A toy spider rolls on wheels while its legs flap. This leg is the foremost on the left; 200,000 are needed a year. Measure from the middle of its level pivot axis, x outward.

- Two body halves close on the pivot: half-round seats of 2.7 mm bore, right through two ribs 1.2 mm thick and 5 mm apart.
- Outside the pivot the leg passes a slot 4.6 mm wide, whose edges stop it at 1° below and 12° above its lowest working position.
- A turning ring, the cam, presses down on it at x -15.5. It turns about an upright axis at x -28.5, and its face is tilted by 6°. The ring is 2.4 mm wide, and its face moves between 1.8 and 4.5 mm above the axis, 330 times a minute. Nothing in the body returns the leg.
- The floor lies 21 mm below the axis and must never be touched.
- The next leg pivots 12 mm behind. Reach: 120 mm at most.
- It must look like a tarantula's leg, and bear 4 N at the toe in any direction when a child lifts the toy by it.

With no return spring, the leg's own weight must keep it against the ring, so nearly all its mass lies outside the pivot. The toe reaches about 96 mm out and sweeps 40 mm forward, away from the next leg.

One ABS moulding does everything. The thigh and shin are a shell of about 1.45 mm, open underneath, so a core can leave downward and the opening stays out of sight.

The pegs are 3 mm across and 7.4 long over both ends. Inside them a tail runs to x -17, with a rounded nub of 1.2 mm radius where the ring presses; 2.7 mm of ring travel rocks the leg by 10°.

The slot limits the neck to 4.2 mm wide, and I make it 4.4 high. Sideways, 4 N x 106 mm / 12.9 mm³ gives 33 MPa, close to what ABS bears. The neck therefore flares into a 3.2 mm end wall and runs on as a 1.4 mm rib in the thigh, so that the joint is not the weak place.

The pegs take the same 424 N mm as a couple between the ribs' middles, 6.2 mm apart: 68 N on each, 1 mm out from the neck's side. Pegs of 2.5 mm, which the 2.7 mm seats would take, have 1.53 mm³ and would see 45 MPa, about where ABS yields. At 3 mm they have 2.65 mm³ and see 26 MPa, less than the neck. They don't enter seats of 2.7 mm, so I ask the designer of the body halves to open this leg's seats to 3.2 mm, which keeps the play at 0.2 mm.

The model, in CadQuery:

```python
"""Left front leg, from the middle of its pivot axis, x outward and z up. It is drawn as the cam holds it, about 8 degrees above its lowest working position."""

import math
import cadquery as cq

DRAFT = 0.7
SEAM = 21  # height of the pivot axis above the floor, where the body halves meet
PIVOT_R = 28.5
PEG_D, PEG_L, HUMP_D = 3, 7.4, 5  # the pegs need seats of 3.2 mm
TANG_W = 4.2
NECK_H = 4.4
TAIL = [(0, 0, NECK_H), (-4.5, 0, 4.2), (-9.5, 1.5, 3.6), (-16.8, 2.2, 2.2), (-17.2, 2.2, 1.2)]  # x from the pivot, height of the middle, depth
TAIL_R, TIP_W, NUB_R = 13, 3, 1.2  # where its nub rides on the cam
LEG_WALL, LEG_SKIRT, ROOT_FLAT = 1.45, 0.62, 2.2  # a flat under each root
ROOT_WALL, ROOT_FLARE, KEEL_W, KEEL_L = 3.2, 12, 1.4, 16  # the neck flares into a thick end wall, and runs on as a rib in the thigh
RING_PITCH, RING_HIGH = 1.8, 0.1
LEGS = {  # bearing from straight ahead; x, y, z and radius at root, knee, shin, ankle, heel and toe, measured from the cam's axis at the floor, x to the left and y backward
    "front": (54, [(32, -23, SEAM, 5.3), (54, -38, 53, 5.7), (71.5, -77, 41.5, 5.6), (75.5, -95, 25.5, 4.4), (76.5, -100, 23, 5.1), (77, -106, 22, 4.3)]),
    "second": (79, [(38, -7.5, SEAM, 5.1), (55.5, -6, 47.5, 5.2), (84, -14, 35.5, 5.1), (94.5, -18.5, 18, 4.2), (99.5, -19.5, 14.5, 4.9), (106, -20.5, 13.5, 4)]),
    "third": (109, [(38, 13, SEAM, 5.1), (61, 19.5, 45, 5.2), (89.5, 30, 30, 5.1), (103.5, 37.5, 15, 4.2), (109, 39.5, 13.5, 4.9), (116, 42, 13.5, 4)]),
    "hind": (133, [(31.5, 29.5, SEAM, 5.1), (49.5, 52, 46.5, 5.1), (69.5, 72, 39, 4.9), (80, 80, 20.5, 4.1), (83.5, 84.5, 15.5, 4.7), (88, 90.5, 14, 3.9)]),
}
CAM_FACE = 25.5
CAM_LIFT = 2.7
CAM_SLOPE = CAM_LIFT / 2 / TAIL_R


def bar(x0, x1, y0, y1, root, end, draft=DRAFT):
    """A rib or pocket, of that size at its end and wider toward its root."""
    grow, way = abs(end - root) * math.tan(math.radians(draft)), 1 if end > root else -1
    wide, deep = abs(x1 - x0) + 2 * grow, abs(y1 - y0) + 2 * grow
    return (
        cq.Workplane()
        .wedge(wide, abs(end - root), deep, grow, grow, wide - grow, deep - grow, centered=(True, False, True))
        .rotate((0, 0, 0), (1, 0, 0), 90 * way)
        .translate(((x0 + x1) / 2, (y0 + y1) / 2, root))
    )


def running(points):
    """The distance run along a polyline at each of its points."""
    run = [0]
    for a, b in zip(points, points[1:]):
        run.append(run[-1] + math.dist(a, b))
    return run


def spaced(points, count):
    """So many points at even steps along a polyline."""
    run, spots = running(points), []
    for i in range(count):
        s = run[-1] * i / (count - 1)
        k = min(sum(r <= s for r in run), len(run) - 1) - 1
        t = (s - run[k]) / (run[k + 1] - run[k])
        spots.append(tuple(a + (b - a) * t for a, b in zip(points[k], points[k + 1])))
    return spots


def row_at(rows, place):
    k = min(max(sum(r[0] <= place for r in rows), 1), len(rows) - 1)
    t = min(max((place - rows[k - 1][0]) / (rows[k][0] - rows[k - 1][0]), 0), 1)
    return [a + (b - a) * t for a, b in zip(rows[k - 1], rows[k])]


def vault(sections, walls=0):
    """A solid under one smooth face through rows of points, closed by a ruled floor and two flat ends; with walls, the outermost points span ruled sides."""
    rails = [cq.Edge.makeSpline([cq.Vector(*p) for p in rail], parameters=list(range(len(rail)))) for rail in zip(*sections)]
    arch = [cq.Wire.assembleEdges([rail]) for rail in rails[walls:len(rails) - walls]]
    faces = [cq.Solid.makeLoft(arch).Faces()[0]]
    pairs = [[rails[-1], rails[0]]] + [rails[:2], rails[-2:]] * walls
    faces += [cq.Face.makeRuledSurface(*pair) for pair in pairs]
    ends = [e for f in faces for e in sorted(f.Edges(), key=lambda e: e.Length())[:2]]
    rims = cq.Wire.combine(ends, 1e-4)
    shell = cq.Shell.makeShell([*faces, *(cq.Face.makeFromWires(rim) for rim in rims)])
    return cq.Solid.makeSolid(shell).fix()


def pivot(bearing, side=1):
    """A limb's own frame: on its pivot, x pointing out of the body."""
    turn = math.radians(side * bearing - 90)
    x, y = math.cos(turn), math.sin(turn)
    return cq.Plane(origin=(PIVOT_R * x, PIVOT_R * y, SEAM), xDir=(x, y, 0), normal=(0, 0, 1))


def limb_frame(limb, side):
    """The level plane at a limb's root, with x toward its toe, and its joints in that plane's coordinates."""
    own = pivot(limb[0], side)
    points = [(own.toLocalCoords(cq.Vector(side * x, y, z)), r) for x, y, z, r in limb[1]]
    root, toe = points[0][0], points[-1][0]
    frame = cq.Plane(origin=root, xDir=(toe.x - root.x, toe.y - root.y, 0), normal=(0, 0, 1))
    return frame, [(*frame.toLocalCoords(p).toTuple(), r) for p, r in points]


def limb_line(joints):
    """A limb's middle line with its joints rounded: along, across, height, radius."""
    line = [joints[0]]
    for a, b, c in zip(joints, joints[1:], joints[2:]):
        ends = [[v + (u - v) * min(8 / math.dist(e[:3], b[:3]), 0.48) for u, v in zip(e, b)] for e in (a, c)]
        line += [tuple((1 - t) ** 2 * p + 2 * t * (1 - t) * q + t * t * r for p, q, r in zip(ends[0], b, ends[1])) for t in (k / 16 for k in range(17))]
    return spaced([*line, joints[-1]], 700)


def limb_skin(limb, side):
    """The ringed outside of a leg or palp; its foot is smooth."""
    frame, joints = limb_frame(limb, side)
    line = limb_line(joints)
    rows = [(s, *p) for s, p in zip(running([p[::2] for p in line]), line)]
    length, cap = rows[-1][0], [(math.cos(t), math.sin(t)) for t in map(math.radians, range(12, 90, 13))]
    count = round(2 * length / RING_PITCH)
    stations = [*((0, -c, s, 0) for c, s in cap), *((length * k / count, 0, 1, (-1) ** k) for k in range(count + 1)), *((length, c, s, 0) for c, s in cap[::-1])]
    turns, sections = [math.radians(a) for a in (-20, -10, 0, 22, 45, 68, 90, 112, 135, 158, 180, 190, 200)], []
    for s, past, full, ring in stations:
        (_, u, _, mid, r), before, after = row_at(rows, s), row_at(rows, s - 1.5), row_at(rows, s + 1.5)
        tilt = math.atan2(after[3] - before[3], after[1] - before[1])
        ring *= RING_HIGH * (s > 1 and u < joints[-3][0])
        outline = [((r * full + ring * max(math.sin(t), 0)) * math.cos(t), (r * full + ring * math.sin(t)) * math.sin(t) if math.sin(t) > 0 else r * full * LEG_SKIRT * math.sin(t) / -math.sin(turns[0])) for t in turns]
        upright = [(u + past * r * math.cos(tilt) - up * math.sin(tilt), v, mid + past * r * math.sin(tilt) + up * math.cos(tilt)) for v, up in outline]
        sections.append([(x, v + row_at(line, x)[1], z) for x, v, z in upright])
    return vault(sections).moved(frame.location)


def limb_groove(limb, side, inset=LEG_WALL, deep=10):
    """The open groove under a leg or palp, through upright sections."""
    frame, joints = limb_frame(limb, side)
    line, sections = [(*p[:3], p[3] - inset) for p in limb_line(joints)], []
    (u0, _, _, r0), (u1, _, _, r1), cap = line[0], line[-1], [math.cos(math.radians(t)) for t in range(18, 90, 18)]
    for u in (*(u0 - r0 * c for c in cap), *(p[0] for p in spaced(line, round(u1 / 1.5))), *(u1 + r1 * c for c in cap[::-1])):
        (_, aside, mid, _), near = row_at(line, u), [(p[2], math.sqrt(p[3] ** 2 - (p[0] - u) ** 2)) for p in line if abs(p[0] - u) < p[3]]
        half, high, flare = max(r for _, r in near), max(z + r for z, r in near) - mid, 0.008 * (min(u - u0, 0) + max(u - u1, 0))
        half = min(half, row_at(line, u)[3])
        edge = [(half + 0.025 * deep, -deep), *((half * math.cos(t), high * math.sin(t)) for t in map(math.radians, (0, 24, 46, 68)))]
        sections.append([(u - flare * z, aside + v, mid + z) for v, z in (*edge, (0, high), *((-v, z) for v, z in edge[::-1]))])
    return vault(sections, walls=1).moved(frame.location)


def root_flat(root):
    """What is taken off under a limb's root, where its wall would run out to a feather edge."""
    return bar(root - 5, root + 8, -10, 10, -10, -ROOT_FLAT)


def limb_hollow(limb, side):
    """A limb's groove, less the end wall and the rib that carry its root."""
    frame, joints = limb_frame(limb, side)
    root, knee, radius = frame.origin, frame.toWorldCoords(joints[1][:3]), joints[0][3]
    thigh = cq.Plane(origin=root, xDir=(knee.x - root.x, knee.y - root.y, 0), normal=(0, 0, 1)).location
    rise = KEEL_L * knee.z / math.hypot(knee.x - root.x, knee.y - root.y) + 1.5 * radius
    side_view = (
        cq.Workplane("XZ")
        .polyline([(-radius, -4), (1, -4), (KEEL_L, rise), (-radius, rise)])
        .close()
        .extrude(KEEL_W, both=True)
    )
    keel = bar(-radius - 1, KEEL_L + 1, -KEEL_W / 2, KEEL_W / 2, rise + 1, -5, 0.5).intersect(side_view)
    wall = bar(-10, ROOT_WALL - radius, -10, 10, 20, -12, 0.5).translate(root)
    return limb_groove(limb, side).cut(wall.val()).cut(keel.val().moved(thigh))


def leg_lift(name):
    """The angle by which the cam holds a leg up while its crest points forward."""
    slope = CAM_SLOPE * math.cos(math.radians(LEGS[name][0]))
    x, z = PIVOT_R - TAIL_R, CAM_FACE - SEAM - NUB_R
    room = CAM_FACE - CAM_LIFT / 2 - SEAM - slope * PIVOT_R - NUB_R * math.hypot(1, CAM_SLOPE) - 0.02
    return math.degrees(math.atan2(z, x) - math.atan(slope) - math.asin(room / math.hypot(x, z) / math.hypot(1, slope)))


name = "front"
side = 1

limb = LEGS[name]
root, radius = limb_frame(limb, side)[0].origin.x, limb[1][0][3]

spine = [(root - radius + 1, 0, NECK_H), *TAIL]
tang = (
    cq.Workplane("XZ")
    .polyline([(x, z + deep / 2) for x, z, deep in spine] + [(x, z - deep / 2) for x, z, deep in spine[::-1]])
    .close()
    .extrude(TANG_W / 2, both=True)
    .union(cq.Workplane("XZ").circle(HUMP_D / 2).extrude(TANG_W / 2, both=True))
)
for way in (1, -1):  # the tail narrows toward its tip
    tang = tang.cut(
        cq.Workplane("XY")
        .polyline([(TAIL[2][0], way * TANG_W / 2), (TAIL[-1][0], way * TIP_W / 2), (TAIL[-1][0], way * TANG_W)])
        .close()
        .extrude(5, both=True)
    )
neck = (
    bar(-NECK_H / 2, NECK_H / 2, -TANG_W / 2, TANG_W / 2, radius, 0, ROOT_FLARE)
    .rotate((0, 0, 0), (0, 1, 0), 90)
    .translate((root - radius - 0.4, 0, 0))
)
nub = cq.Workplane("XZ", origin=(TAIL_R - PIVOT_R, 0, CAM_FACE - SEAM - NUB_R)).sphere(NUB_R)
pegs = cq.Workplane("XZ").circle(PEG_D / 2).extrude(PEG_L / 2, both=True)
tang = tang.union(neck).union(nub).union(pegs)

leg = (
    tang.rotate((0, 0, 0), (0, 1, 0), -leg_lift(name))
    .union(cq.Workplane(obj=limb_skin(limb, side)))
    .cut(cq.Workplane(obj=limb_hollow(limb, side)))
    .cut(root_flat(root))
)

result = leg
```
